Housing between a robot's elbow joint (axis 3) and its forearm. Datum: on axis 3; x forward, y along axis 3, z up.
- Elbow reducer: face y −83, pilot Ø130, 23 deep, 16 M6 on Ø145.
- Elbow motor: face y +90, pilot Ø95, M6 at 92 × 92.
- Forearm axis along x at z 115: bearings 70 × 100 × 16 from x 100 and x 156; seal ring on face x 178, six M5 on Ø128.
- Countershaft at z 178: needle cup Ø21 × 12 from x 88.
- Plate with three motors seats at x 4; gears ahead of it, to Ø110. Rear cover at x −112.
- End-stop pads on the arm: radius 117, y −107.
- Cable glands M32 and M20 on the +y side.
- Harness clamp low on the front, at x 175, y 30: two M6, 40 apart.
- Three M8 for added equipment on the −y side, face y −88.
- Peak 1,030 N m about axis 3. Oil for reducer and gears kept apart. Up to 45 °C outside.
- It hangs 700 mm from the shoulder: keep it light.
- 1,500 a year.

Two oil rooms, a motor bay and bores on crossing axes have to share one stiff, light body. A sand casting in A356 forms the rooms with two cores, and milling then sets the faces and bores.

The body is a rounded box with walls of about 7 mm round the motor bay, crossed by a Ø180 barrel for the elbow joint. A ledge 18 mm thick carries the motor plate, and its window lets the gears through. The web from x 88 to 116 holds the needle cup and backs the rear forearm bearing.

Aluminium grows away from steel rings, so the bearing bore is 99.96 mm. Over a 30 K rise it gains (21.5 − 12) × 10⁻⁶ × 100 × 30 = 0.029 mm on the ring, and at mean sizes, with the ring at 99.9925 mm, still grips by 0.004 mm. The grip is gone at a 34 K rise, or 54 °C, only 9 K above the hottest surroundings. The loosest pair, a 99.970 mm bore on a 99.985 mm ring, lets go at 36 °C, and then only the seal ring's clamping holds the outer rings; this and hotter running are to be tested.

Sixteen M6 screws at 12 kN hold 16 × 12 × 0.12 × 72.5 mm = 1,670 N m by friction, against 1,030. Their threads are 17 mm deep because the metal is soft. The stop lug is hollow, to avoid a thick lump in the casting.

The model, in build123d:

```python
"""Elbow housing."""

import math
from functools import cache
from typing import NamedTuple
from build123d import *

X, Y, Z = Vector(1, 0, 0), Vector(0, 1, 0), Vector(0, 0, 1)
PITCH = {3: 0.5, 4: 0.7, 5: 0.8, 6: 1, 8: 1.25, 10: 1.5, 12: 1.75, 16: 2, 20: 1.5, 32: 1.5}  # ISO 261 coarse, and EN 60423 for the glands
LEAD_IN = 0.5
GRIP = 0.02  # of a pressed dowel, ring or hub
MARK = (10, 3, 1.5)  # zero marks: length, width, depth. A pair stands in line at the zero of each axis, to set its turn count by


class Holes(NamedTuple):
    """Like holes. out points out of the metal; kind is drill, ream or tap; head is a counterbore (diameter, depth)."""
    spots: list
    out: Vector
    d: float
    depth: float
    kind: str = "drill"
    through: bool = False
    head: tuple = None


class Seat(NamedTuple):
    """A stepped bore with a lead-in: steps of (diameter, depth from the mouth)."""
    at: tuple
    out: Vector
    steps: list


class Gear(NamedTuple):
    module: float
    teeth: int
    width: float
    shift: float = 0
    mate: int = 0  # teeth of the other gear of a bevel pair
    thinned: float = 0.01  # off each ground or lapped tooth: half of the mesh's backlash

    @property
    def tip(self):
        return self.module * (self.teeth / 2 + 1 + self.shift)


class Reducer(NamedTuple):
    """z = 0 is the face that seats on the housing, and the output looks up."""
    pilot: float
    flange: float
    flange_t: float
    circle: float
    screw: int
    back: float
    length: float
    carrier: float
    spigot: float
    out_circle: float
    out_screw: int
    out_angles: tuple
    dowel_r: float
    bore: float
    ratio: float
    jack: float


class Motor(NamedTuple):
    """z = 0 is the flange's face, and the shaft points down."""
    side: float
    length: float
    flange_t: float
    pilot: float
    bolts: float
    screw: int
    shaft: float
    shaft_l: float
    lid: float
    key: float


def face_at(origin, out):
    """The plane through origin that looks along out."""
    return Plane(origin, x_dir=Y if abs(Vector(out).X) > 0.9 else X, z_dir=out)


def polar(r, angle, centre=(0, 0)):
    return centre[0] + r * math.cos(math.radians(angle)), centre[1] + r * math.sin(math.radians(angle))


def evenly(count, start=0):
    return tuple(start + 360 * k / count for k in range(count))


def fan(count, step, middle):
    return tuple(middle + step * (k - (count - 1) / 2) for k in range(count))


def on_face(origin, out, points):
    return [face_at(origin, out).from_local_coords(p) for p in points]


def circle_of(origin, out, diameter, angles):
    return on_face(origin, out, [polar(diameter / 2, a) for a in angles])


def corners(a, b):
    return [(a / 2, b / 2), (-a / 2, b / 2), (-a / 2, -b / 2), (a / 2, -b / 2)]


def centres(a, b):
    return a.module * (a.teeth + b.teeth) / 2


ELBOW_UP = 115
CASE_SCREWS = 16
PILOT_H = 6
REDUCER_3 = Reducer(130, 160, 16, 145, 6, 20, 39, 118, 50, 100, 8, fan(11, 17, 90) + fan(3, 17, 270), 33, 18, 126, -22.5)
ELBOW_MOTOR = Motor(112, 185, 10, 95, 92, 6, 19, 40, 26, 6)  # on a 130 circle
BEARINGS = {"6900": (10, 22, 6), "6901": (12, 24, 6), "6804": (20, 32, 7), "6906": (30, 47, 9), "NK18": (15, 26, 16), "HK1512": (15, 21, 12),
            "71901": (12, 24, 6), "7202": (15, 35, 11), "7002DB": (15, 32, 18), "7006DB": (30, 55, 26), "71914": (70, 100, 16)}
ROLL_PINION, ROLL_WHEEL = Gear(1.5, 12, 20, 0.4, thinned=0.03), Gear(1.5, 72, 18, -0.4, thinned=0.03)
CLAMP_SCREWS = 40
ARM_FACE_3 = -122
ARM_BOSS_D = 24
BOSS_BLEND = 4
HOUSE_REAR, HOUSE_FRONT, HOUSE_HALF, HOUSE_TOP, HOUSE_UNDER = -112, 178, 81, 238, 28
HOUSE_SECTION = [(-HOUSE_HALF, HOUSE_UNDER, 26), (0, HOUSE_UNDER - 2), (HOUSE_HALF, HOUSE_UNDER, 26), (HOUSE_HALF, HOUSE_TOP - 1, 52), (0, HOUSE_TOP + 1), (-HOUSE_HALF, HOUSE_TOP - 1, 52)]
BAY = [(-74, 92, 12), (-22, 38, 20), (74, 38, 18), (74, 231, 45), (-74, 231, 45)]
ELBOW_R, ELBOW_NEAR, ELBOW_FAR = 90, -ARM_FACE_3 - REDUCER_3.length, 90
CHIN, CHIN_HALF = [(10, -84), (128, -28, 30), (168, 44), (10, 44)], 58
ELBOW_LUG, ELBOW_LUG_R, ELBOW_LUG_Y = (23, 52), (98, 166), 113
PLATE_X = 4
LEDGE_T = 18
GEAR_WINDOW = (59, 44)
PLATE_DOWEL = (10, 20)
COUNTER_Z = ELBOW_UP + centres(ROLL_PINION, ROLL_WHEEL)
WEB_X, FRONT_WALL_X, TUBE_CORE = (88, 116), 156, 86
TUBE_BEARING, TUBE_SHOULDER, NOSE_SPIGOT = BEARINGS["71914"], 91, PILOT_H
TUBE_BEARINGS_X = (100, HOUSE_FRONT - NOSE_SPIGOT - TUBE_BEARING[2])
THRUST_WASHER = (10, 20, 1.5)
COVER_LUGS = [(s * y, z) for y, z in ((67, 224), (82, 104), (44, 27)) for s in (1, -1)]
HOUSE_SEAT_3 = Seat((0, -ELBOW_NEAR, 0), -Y, [(REDUCER_3.pilot, REDUCER_3.back + 3)])
HOUSE_MOTOR_SEAT = Seat((0, ELBOW_FAR, 0), Y, [(ELBOW_MOTOR.pilot, PILOT_H + 2), (50, 23)])
HOUSE_TUBE_SEAT = Seat((HOUSE_FRONT, 0, ELBOW_UP), X, [(TUBE_BEARING[1] - 2 * GRIP, HOUSE_FRONT - TUBE_BEARINGS_X[0]), (TUBE_SHOULDER, HOUSE_FRONT - WEB_X[0] + 1)])  # P6: at mean sizes, tight up to about 54 °C
HOUSE_COUNTER_SEAT = Seat((WEB_X[0], 0, COUNTER_Z), -X, [(BEARINGS["HK1512"][1] - 2 * GRIP, BEARINGS["HK1512"][2] + THRUST_WASHER[2])])  # R7, for a drawn cup in light metal
HOUSE_TAPS_3 = Holes(circle_of(HOUSE_SEAT_3.at, Y, REDUCER_3.circle, evenly(CASE_SCREWS, 180 / CASE_SCREWS)), -Y, 6, 17, "tap")
HOUSE_MOTOR_TAPS = Holes(on_face(HOUSE_MOTOR_SEAT.at, Y, corners(ELBOW_MOTOR.bolts, ELBOW_MOTOR.bolts)), Y, 6, 13, "tap")
HOUSE_BOSS_TAPS = Holes([Vector(x, -88, z) for x, z in ((-70, 197), (-70, 117), (94, 197))], -Y, 8, 12, "tap")
BAY_DOMES, BAY_DOME_R = [p + Y * 11 for p in HOUSE_BOSS_TAPS.spots[:2]], 9  # inside the wall, they keep these holes blind
HOUSE_COVER_TAPS = Holes(on_face((HOUSE_REAR, 0, 0), X, COVER_LUGS), -X, 5, 11, "tap")
HOUSE_PLATE_TAPS = Holes(on_face((PLATE_X, 0, 0), X, [(54, 202), (-54, 202), (-66.2, 95), (-20, 47), (63, 55)]), -X, 5, 13.5, "tap")
HOUSE_DOWELS = Holes(on_face((PLATE_X, 0, 0), X, [(-59, 187), (62, 70)]), -X, PLATE_DOWEL[0] - GRIP, 13, "ream")
HOUSE_NOSE_TAPS = Holes(circle_of(HOUSE_TUBE_SEAT.at, X, 128, evenly(6, 30)), X, 5, 11, "tap")
HOUSE_FRONT_PLUG = Holes([Vector(HOUSE_FRONT, 0, 208)], X, 10, HOUSE_FRONT - FRONT_WALL_X, "tap", True)
HOUSE_OIL_WAYS = Holes([Vector(WEB_X[0], 0, z) for z in (58.5, HOUSE_FRONT_PLUG.spots[0].Z)], -X, 6, WEB_X[1] - WEB_X[0], through=True)  # from the plug to the gears
HOUSE_SIDE_PLUG = Holes([Vector(0, ELBOW_FAR, -66), Vector(66, ELBOW_FAR, 0)], Y, 10, 22, "tap", True)
HOUSE_DRAIN = Holes([Vector(70, ELBOW_FAR, 44)], Y, 10, 29, "tap", True)  # at the floor of the wrist gears' room
GLAND_AT, GLAND_D, SENSOR_GLAND_AT, SENSOR_GLAND_D = Vector(-40, 87, 196), 32, Vector(-82, 87, 190), 20
HOUSE_GLAND_TAPS = [Holes([GLAND_AT], Y, GLAND_D, 26, "tap", True), Holes([SENSOR_GLAND_AT], Y, SENSOR_GLAND_D, 18, "tap", True)]
CLAMP_LUG, CHIN_DRAFT = [(118, -30), (177, -20, 8), (177, 44), (118, 44)], 3
HOUSE_CLAMP = face_at((CLAMP_LUG[1][0], 0, 10), X).location * Rot(0, CHIN_DRAFT, 0) * Pos(30, 0)  # on the lug's draft, on the side away from the arm, which leaves the harness a wide bend over axis 3
HOUSE_CLAMP_TAPS = Holes([(HOUSE_CLAMP * Pos(0, s * CLAMP_SCREWS / 2)).position for s in (1, -1)], Plane(HOUSE_CLAMP).z_dir, 6, 12, "tap")
HOUSE_PAD = Vector(129, -85, 196)
PAD_FEED = Vector(WEB_X[1], BAY_DOMES[0].Y, HOUSE_PAD.Z)  # a dome inside the wall, through which the web feeds the pad as it freezes
HOUSE_MARK = Plane((0, -ELBOW_NEAR, 3 - ELBOW_R), Z, -Y)
NOSE_D = 148


def outline(points):
    """A polygon; a third number rounds that corner."""
    with BuildSketch() as sketch:
        Polygon(*[p[:2] for p in points], align=None)
        for p in points:
            if len(p) > 2:
                fillet(sketch.vertices().sort_by_distance((*p[:2], 0))[0], p[2])
    return sketch.sketch.face()


def disc(d, at=(0, 0)):
    with BuildSketch() as sketch:
        with Locations(at):
            Circle(d / 2)
    return sketch.sketch.face()


def slot(length, width, at=(0, 0), angle=0):
    with BuildSketch() as sketch:
        with Locations(at):
            SlotOverall(length, width, rotation=angle)
    return sketch.sketch.face()


def sector(radii, angles, r, centre=(0, 0)):
    (r0, r1), (a0, a1) = radii, angles
    return outline([(*polar(q, a, centre), r) for q, a in ((r0, a0), (r1, a0), (r1, a1), (r0, a1))])


def grown(shape, by):
    return Face(shape.outer_wire().offset_2d(by))


def belt(circles):
    """The outline of a belt round circles of (diameter, centre), which are given anticlockwise."""
    pairs = list(zip(circles, [*circles[1:], circles[0]]))
    leans = [math.degrees(math.atan2(q[1] - p[1], q[0] - p[0]) - math.acos((a - b) / 2 / math.dist(p, q))) for (a, p), (b, q) in pairs]
    with BuildSketch() as sketch:
        with BuildLine():
            for ((a, p), (b, q)), lean, next_lean in zip(pairs, leans, leans[1:] + leans[:1]):
                Line(polar(a / 2, lean, p), polar(b / 2, lean, q))
                CenterArc(q, b / 2, lean, (next_lean - lean) % 360)
        make_face()
    return sketch.sketch.face()


def prism(shape, plane, start, end, mode=Mode.ADD):
    """Extrudes a flat shape from start to end along the plane's normal."""
    extrude(plane.offset(start).location * shape, end - start, dir=plane.z_dir, mode=mode)


def drafted(shape, height, draft=1.5, edge=0):
    """A boss on z = 0 that narrows as it leaves that plane, with its far edge rounded."""
    if height < 0:
        return drafted(shape, -height, draft, edge).mirror(Plane.XY)
    boss = Solid.extrude_taper(shape, Z * height, draft)
    return boss.fillet(edge, boss.faces().sort_by(Axis.Z)[-1].edges()) if edge else boss


def boss(shape, plane, height, draft=1.5, edge=0, mode=Mode.ADD):
    add(plane.location * drafted(shape, height, draft, edge), mode=mode)


def blend(a, b, r, mode=Mode.ADD):
    """Adds two solids with a fillet along the seam between them."""
    both = (a + b).solid()
    add(both.fillet(r, [e for e in both.edges() if all(s.shell().distance_to(e @ 0.5) < 1e-3 for s in (a, b))]), mode=mode)


def equipment_bosses(casting, holes, root=20):
    """A round boss under each hole, blended into the wall."""
    for p in holes.spots:
        blend(casting.part, face_at(p, holes.out).offset(-root).location * drafted(disc(ARM_BOSS_D + 4), root, 7, 2), BOSS_BLEND, Mode.REPLACE)


def turn(profile, plane=Plane.XY, mode=Mode.ADD):
    """Revolves a profile of (radius, height) about the plane's normal."""
    revolve(plane.location * Plane.XZ.location * outline(profile), Axis(plane.origin, plane.z_dir), mode=mode)


def drill_depth(holes):
    """How deep the drill's full diameter goes: past a blind thread or reamed length."""
    return holes.depth + (0 if holes.through else {"drill": 0, "ream": 1, "tap": 2.5 * PITCH.get(holes.d, 0)}[holes.kind])


def drill_size(holes):
    return {"drill": holes.d, "ream": round(holes.d - 0.2, 1), "tap": round(holes.d - PITCH.get(holes.d, 0) + 0.01, 1)}[holes.kind]


def drill(*patterns):
    for holes in patterns:
        steps = ([holes.head] if holes.head else []) + [(holes.d, holes.depth)]
        if drill_depth(holes) > holes.depth:
            steps.append((drill_size(holes), drill_depth(holes)))
        profile, z = [(0, 0)], 0
        for d, depth in steps:
            profile, z = profile + [(d / 2, -z), (d / 2, -depth)], depth
        tool = Solid.revolve(Plane.XZ.location * outline(profile + [(0, -z)]), 360, Axis.Z)
        add([face_at(p, holes.out).location * tool for p in holes.spots], mode=Mode.SUBTRACT)


def bore(*seats):
    for seat in seats:
        profile, z = [(0, 0), (seat.steps[0][0] / 2 + LEAD_IN, 0)], LEAD_IN
        for d, depth in seat.steps:
            profile, z = profile + [(d / 2, -z), (d / 2, -depth)], depth
        turn(profile + [(0, -z)], face_at(seat.at, seat.out), Mode.SUBTRACT)


def cut_marks(*faces):
    for face in faces:
        prism(slot(*MARK[:2]), face, -MARK[2], 1, Mode.SUBTRACT)


@cache
def house_skin():
    side = Plane.XZ
    with BuildPart() as house:
        prism(outline(HOUSE_SECTION), Plane.YZ, HOUSE_REAR, HOUSE_FRONT - 4)
        fillet(house.faces().sort_by(Axis.X)[-1].edges(), 14)
        equipment_bosses(house, HOUSE_BOSS_TAPS)
        turn([(0, -20), (NOSE_D / 2 + 3, -20), (NOSE_D / 2 + 1, 0), (0, 0)], face_at(HOUSE_TUBE_SEAT.at, X))
        turn([(0, -20), (23, -20), (21, 0), (0, 0)], face_at(HOUSE_FRONT_PLUG.spots[0], X))
        turn([(0, -ELBOW_FAR), (ELBOW_R - 8, -ELBOW_FAR), (ELBOW_R, -70, 12), (ELBOW_R + 2, 0), (ELBOW_R, ELBOW_NEAR, 5), (0, ELBOW_NEAR)], side)
        for way in (1, -1):
            boss(outline(CHIN), side, way * CHIN_HALF, CHIN_DRAFT, 14)
        for y, z in COVER_LUGS:
            turn([(0, 0), (8, 0), (8, 26), (3, 42), (0, 42)], Plane((HOUSE_REAR, y, z), x_dir=(0, -y, ELBOW_UP - z), z_dir=X))
        boss(disc(ARM_BOSS_D), face_at(HOUSE_PAD, -Y).offset(-11), 11, 7, 2)
        for holes in (*HOUSE_GLAND_TAPS, HOUSE_DRAIN):
            boss(disc(holes.d + 15), face_at(holes.spots[0], Y).offset(-24), 24, 3)
        boss(outline(CLAMP_LUG), side, 2 - CHIN_HALF, CHIN_DRAFT, 3)
        lug = sector(ELBOW_LUG_R, ELBOW_LUG, 10)
        boss(lug, side.offset(60), ELBOW_LUG_Y - 60, 2, 3)
        boss(grown(lug, -9.5), side.offset(ELBOW_LUG_Y), HOUSE_HALF + 4 - ELBOW_LUG_Y, 0.5, mode=Mode.SUBTRACT)
    return house.part


def gear_window():
    return belt([(2 * r, (0, z)) for r, z in zip(GEAR_WINDOW, (ELBOW_UP, COUNTER_Z))])


@cache
def house_rooms():
    """The motor bay with the wrist gears' room, and the elbow's oil room."""
    with BuildPart() as bay:
        for start, end in ((HOUSE_REAR, PLATE_X), (PLATE_X + LEDGE_T, WEB_X[0]), (WEB_X[1], FRONT_WALL_X)):
            prism(outline(BAY), Plane.YZ, start, end)
        prism(gear_window(), Plane.YZ, PLATE_X, PLATE_X + LEDGE_T)
        prism(disc(TUBE_CORE, (0, ELBOW_UP)), Plane.YZ, WEB_X[0], HOUSE_FRONT)
        add([face_at(p, Y).location * Solid.make_sphere(BAY_DOME_R) for p in (*BAY_DOMES, PAD_FEED)], mode=Mode.SUBTRACT)
    with BuildPart() as oil:
        turn([(0, 22 - ELBOW_FAR), (80, 22 - ELBOW_FAR, 6), (82, 54, 6), (58, 54), (58, ELBOW_NEAR), (0, ELBOW_NEAR)], Plane.XZ)
        prism(outline([(20, -68), (120, -20, 20), (146, 29), (20, 29)]), Plane.XZ, 10 - CHIN_HALF, CHIN_HALF - 10)
        prism(outline([(-64, 72), (-24, 29), (100, 29), (100, 100), (-64, 100)]), Plane.YZ, -100, 100, Mode.SUBTRACT)
    return bay.part, oil.part


with BuildPart() as house:
    add(house_skin())
    add(list(house_rooms()), mode=Mode.SUBTRACT)
    bore(HOUSE_SEAT_3, HOUSE_MOTOR_SEAT, HOUSE_TUBE_SEAT, HOUSE_COUNTER_SEAT)
    drill(HOUSE_TAPS_3, HOUSE_MOTOR_TAPS, HOUSE_BOSS_TAPS, HOUSE_COVER_TAPS, HOUSE_PLATE_TAPS, HOUSE_DOWELS, HOUSE_NOSE_TAPS, HOUSE_FRONT_PLUG, HOUSE_OIL_WAYS, HOUSE_SIDE_PLUG, HOUSE_DRAIN, *HOUSE_GLAND_TAPS, HOUSE_CLAMP_TAPS)
    cut_marks(HOUSE_MARK)

result = house.part
```
